The free end of a long actuator screw needs steadying inside the hollow rod that slides over it. This washer does that. It turns with the screw at 290 rpm in a greased steel bore of 23.5 mm, and carries only the screw's whip and weight.

It sits on an 8 mm spigot, against the end of the screw's thread; take that shoulder as datum. The spigot's M8 thread starts 6 mm ahead, after an undercut 3 mm long and 6.2 mm across, and a locknut clamps the washer there.

At the two hard stops other parts come close, and must never strike it hard enough to load the spigot. From behind, a nut with a 14.8 mm bore stops 0.4 mm short of the datum. From ahead, a hollow shank with a 16.5 mm bore can come to 6.4 mm from it. We build 1,000 a year.

A rubbing fit against a steel bore calls for phosphor bronze, and a part this small is simply turned from bar.

The rim is 23.15 mm across. That leaves 0.35 mm of play in the rod, enough to slide freely yet close enough to hold the screw near its axis.

The length is 6 mm, so the locknut clamps it just where the thread begins; the undercut lets the nut draw up tight even on a washer that is a little short. A plain disc that long would stand only 0.4 mm from both the nut and the shank at the stops. I therefore keep the rim to the middle 3 mm and put a hub on each side, 14 mm across and 1.5 mm long. The hubs are small enough to enter either bore, and the rim stays 1.9 mm from both parts. The bore is 8.1 mm, an easy slip over the spigot.

CAD program (CadQuery, mm):

```python
"""Support washer."""

import cadquery as cq

LEAD_IN = 0.5
SUPPORT_D = 23.15
SUPPORT_LONG = 6
TIP_D = 8
SUPPORT_HUB_D, SUPPORT_HUB_LONG = 14, 1.5  # a hub on each side keeps the washer's rim clear of the nut and the hollow shank at the hard stops

rim = (
    cq.Workplane("XY", origin=(0, 0, SUPPORT_HUB_LONG))
    .circle(SUPPORT_D / 2)
    .extrude(SUPPORT_LONG - 2 * SUPPORT_HUB_LONG)
    .edges("%CIRCLE")
    .chamfer(LEAD_IN)
)
hub = cq.Workplane("XY").circle(SUPPORT_HUB_D / 2).extrude(SUPPORT_LONG)

result = (
    rim.union(hub)
    .faces(">Z")
    .workplane()
    .hole(TIP_D + 0.1)
    .faces("<Z or >Z")
    .edges()
    .chamfer(LEAD_IN)
)
```
